- Sits under a computer module and pulls a heat sink down onto the processor on top, with a steady 20 to 50 N.
- Datum: processor centre, mm.
- Four M2 screws at (±20, ±9.6) pass up through it into the heat sink. Sleeves of 3.2 outside diameter stop it 0.8 below the module.
- An insulating pad, 12 × 8 and 1.2 thick, lies between its middle and the module, so the middle is held 0.4 lower than the screws.
- A memory card holder, 12.4 wide and 1.5 deep, hangs from the module with its edge 6.1 in front of the centre.
- Below the module 6.7 is free, less the screw heads.
- Warm, still air; 2,000 a year.

The 0.4 offset between pad and screws is the spring's whole travel, so the force comes from the shape of the leaves.

Four arms, 4 wide, run diagonally from a 20 × 10 middle to the screws. In 0.5 mm steel each has about 15.5 free between pad and screw. With both ends held flat, the force is 4 × 12EI/L³ × 0.4, or about 40 N. The pad gives a little, so about 35 N is expected, to be tested.

The bending stress, 3 × 193,000 × 0.5 × 0.4/15.5², is about 480 MPa. Soft stainless would take a set, so the plate is hard 301, laser cut flat and tumbled to clear the edges.

The middle is only 10 deep so that it passes the card holder by about 1 mm. The eyes are 6 across with 2.4 holes, and the inner corners are rounded 0.8 where the arms meet the middle.

The part in CadQuery (millimetres):

```python
"""Spring plate. Four leaves that draw the heat sink onto the processor; drawn flat, they bow 0.4 when fitted."""

import math
import cadquery as cq

SIDES = (-1, 1)
M2_FREE = 2.4
SINK_HOLES = [(a * 20, b * 9.6) for a in SIDES for b in SIDES]
LEAF_T, LEAF_PAD, LEAF_ARM, LEAF_EYE = 0.5, 12, 4, 6

x, y = SINK_HOLES[-1]
plate = cq.Workplane("XY").rect(LEAF_PAD + 8, LEAF_PAD - 2).extrude(LEAF_T)
for side in SIDES:
    arm = (
        cq.Workplane("XY")
        .rect(2 * math.hypot(x, y), LEAF_ARM)
        .extrude(LEAF_T)
        .rotate((0, 0, 0), (0, 0, 1), side * math.degrees(math.atan2(y, x)))
    )
    plate = plate.union(arm)
eyes = cq.Workplane("XY").pushPoints(SINK_HOLES).circle(LEAF_EYE / 2).extrude(LEAF_T)
plate = plate.union(eyes)
plate = plate.edges("|Z").filter(lambda e: abs(e.Center().x) < x).fillet(0.8)

result = (
    plate.faces(">Z")
    .workplane(origin=(0, 0, 0))
    .pushPoints(SINK_HOLES)
    .hole(M2_FREE)
)
```
